A hand-held needle head has a push button in a lug at one end. The button's 24 V tags lie in a round recess that is open below and must be closed.
- The lug's underside is 26 mm wide and stands out 36 mm from the head's end. The recess is 18 mm across, centred 21 mm out on the middle line.
- Two M3 threads, 8.5 mm deep, are 32 mm out and 8.5 to one side, and 6 mm out and 8.5 to the other. The screws are 10 mm long.
- Nothing presses on the cover but fingers.
- It is wetted with saline and taken off to change the button.
- 60 a year.

A flat plate is enough. It has the lug's own outline, 26 x 36 mm with 2 mm corners, so no edge catches a glove, and it overlaps the recess by at least 4 mm all round.

It is laser cut from 3 mm acetal sheet, which insulates, takes up little water and needs no further work. At that thickness a finger cannot press it in over an 18 mm opening, and a 10 mm screw still has 7 mm in the thread.

The two 3.4 mm holes lie on a diagonal, one on each side of the recess, so two screws hold the plate down over its whole length. There is no gasket: the cover keeps splashes and fingers off the tags but is not watertight, which 24 V allows.

The model, in build123d:

```python
"""Switch cover."""

from build123d import *

CLEAR = {2: 2.4, 3: 3.4, 4: 4.5, 5: 5.5}
HEAD_R = 2
LUG_W = 26
LUG_OUT = 36
SWITCH_COVER_T = 3
COVER_SCREWS = [(8.5, -32), (-8.5, -6)]  # from the head's end

with BuildPart() as cover:
    with BuildSketch():
        with Locations((0, -LUG_OUT / 2)):
            RectangleRounded(LUG_W, LUG_OUT, HEAD_R)
        with Locations(*COVER_SCREWS):
            Circle(CLEAR[3] / 2, mode=Mode.SUBTRACT)
    extrude(amount=SWITCH_COVER_T)

result = cover.part
```
